- Floor of a 34 kg built-in oven. It stands on a cabinet shelf and carries the electrical parts at the rear.
- Datum: x from the middle, y back from the front plate, z up from the shelf.
- Outer case inside: x ±274.2; back cover inside: y 554.2. Side flanges of the front plate reach back to y 32.
- Front plate and cavity back stand on it at z = 4, with threads at x 0 and ±180, y 9 and 430.
- Case holes: y 150 and 400, z 35. Back cover holes: x 0 and ±245, z 14. Both for 3.5 mm tapping screws.
- M4 feet: transformer (4.8 kg) x 160 ±44, y 495 ±43; capacitor x 72, y 495 ±36; filter x 0, y 490 ±32.
- Circuit board standoffs: x -140 and -140 ±80, y 494 ±45. Earth stud: x -250, y 480.
- Screw heads underneath are up to 2.2 mm high.
- Hidden, dry. 20,000 a year.

This is a wide, thin floor with a heavy transformer near one rear corner. I fold it from 1 mm galvanised steel, which needs no paint where nobody sees it.

Flanges stiffen three edges: 41 mm high at the sides, 20 mm at the back. They also take the case's and back cover's screws, in drawn collars. The side flanges start at y = 33, just behind those of the front plate.

The oven stands on eight pressed ribs, 14 x 160 mm on their crests and 3 mm deep, so the 2.2 mm screw heads clear the shelf. The ribs stiffen the panel as well. They end at y = 395, and the transformer's middle lies 100 mm behind them; there the rear and side flanges and the screws into the cavity back hold the floor up.

All other holes are plain and pierced in the flat.

The model, in CadQuery:

```python
"""Base."""

import cadquery as cq

BODY_X = 275
BODY_Y = 555
BASE_Z = 3
THIN = 0.8
SHEET = 1
INNER_X = BODY_X - THIN
INNER_Y = BODY_Y - THIN
FLOOR_Z = BASE_Z + SHEET
FACE_FLANGE = 32
CASE_Z, SKIRT_Z = 26, 44  # where the case's sides end, and the base's flanges under them
CAVITY_Y = 421
TRANSFORMER = (160, 495)
CAPACITOR = (72, 495)
FILTER = (0, 490)
EARTH = (-250, 480)
BOARD = (-140, 494)
BOARD_L = 170
BOARD_W = 100
BOARD_HOLES = [(i * (BOARD_L / 2 - 5), j * (BOARD_W / 2 - 5)) for i in (-1, 0, 1) for j in (-1, 1)]
PILOT, CLEAR, COLLAR = 2.7, 4, 0.9  # holes for 3.5 mm tapping screws
M4_CLEAR = 4.5
SIDES = (-1, 1)

SKIRT_SCREWS = [(y, (CASE_Z + SKIRT_Z) / 2) for y in (150, 400)]  # y, z
BACK_SCREWS = [(x, 14) for x in (-245, 0, 245)]  # x, z
BASE_SCREWS = [(x, y) for y in (9, CAVITY_Y + 9) for x in (-180, 0, 180)]
TRANSFORMER_SCREWS = [(TRANSFORMER[0] + i * 44, TRANSFORMER[1] + j * 43) for i in SIDES for j in SIDES]
CAPACITOR_SCREWS = [(CAPACITOR[0], CAPACITOR[1] + s * 36) for s in SIDES]
FILTER_SCREWS = [(FILTER[0], FILTER[1] + s * 32) for s in SIDES]
STANDOFFS = [(BOARD[0] + x, BOARD[1] + y) for x, y in BOARD_HOLES]
BASE_RIBS = [(x, y) for x in (-235, -120, 120, 235) for y in (125, 315)]  # middle

BEND = 2 * SHEET  # outside radius of the folds; the inside radius is SHEET

# floor with the side flanges
skirts = (
    cq.Workplane("XZ", origin=(0, INNER_Y - BEND, 0))
    .moveTo(-INNER_X, SKIRT_Z)
    .lineTo(-INNER_X, BASE_Z + BEND)
    .tangentArcPoint((BEND, -BEND))
    .lineTo(INNER_X - BEND, BASE_Z)
    .tangentArcPoint((BEND, BEND))
    .lineTo(INNER_X, SKIRT_Z)
    .lineTo(INNER_X - SHEET, SKIRT_Z)
    .lineTo(INNER_X - SHEET, BASE_Z + BEND)
    .tangentArcPoint((-SHEET, -SHEET))
    .lineTo(-INNER_X + BEND, FLOOR_Z)
    .tangentArcPoint((-SHEET, SHEET))
    .lineTo(-INNER_X + SHEET, SKIRT_Z)
    .close()
    .extrude(INNER_Y - BEND - (FACE_FLANGE + 1))
)

# floor with the back flange
back = (
    cq.Workplane("YZ")
    .moveTo(SHEET, BASE_Z)
    .lineTo(INNER_Y - BEND, BASE_Z)
    .tangentArcPoint((BEND, BEND))
    .lineTo(INNER_Y, 23)
    .lineTo(INNER_Y - SHEET, 23)
    .lineTo(INNER_Y - SHEET, BASE_Z + BEND)
    .tangentArcPoint((-SHEET, -SHEET))
    .lineTo(SHEET, FLOOR_Z)
    .close()
    .extrude(INNER_X - BEND, both=True)
)

# ribs pressed out of the floor, with walls at 45 degrees
crests = cq.Sketch().push(BASE_RIBS).rect(14, 160).reset().vertices().fillet(5)
ribs = cq.Workplane("XY").placeSketch(crests).extrude(BASE_Z, taper=-45)

base = skirts.union(back).union(ribs).cut(ribs.translate((0, 0, SHEET)))

# holes in the floor
base = (
    base.copyWorkplane(cq.Workplane("XY", origin=(0, 0, FLOOR_Z)))
    .pushPoints(BASE_SCREWS + [EARTH])
    .hole(CLEAR)
    .pushPoints(TRANSFORMER_SCREWS + CAPACITOR_SCREWS + FILTER_SCREWS)
    .hole(M4_CLEAR)
    .pushPoints(STANDOFFS)
    .hole(4.2)
)

# holes for tapping screws, each with a collar drawn out behind the sheet
skirt_collars = (
    cq.Workplane("YZ", origin=(INNER_X - SHEET - COLLAR, 0, 0))
    .pushPoints(SKIRT_SCREWS)
    .circle((PILOT + SHEET) / 2)
    .extrude(COLLAR)
)
back_collars = (
    cq.Workplane("XZ", origin=(0, INNER_Y - SHEET, 0))
    .pushPoints(BACK_SCREWS)
    .circle((PILOT + SHEET) / 2)
    .extrude(COLLAR)
)
skirt_holes = cq.Workplane("YZ").pushPoints(SKIRT_SCREWS).circle(PILOT / 2).extrude(BODY_X, both=True)
back_holes = cq.Workplane("XZ", origin=(0, BODY_Y, 0)).pushPoints(BACK_SCREWS).circle(PILOT / 2).extrude(5)

result = (
    base.union(skirt_collars)
    .union(skirt_collars.mirror("YZ"))
    .union(back_collars)
    .cut(skirt_holes)
    .cut(back_holes)
)
```
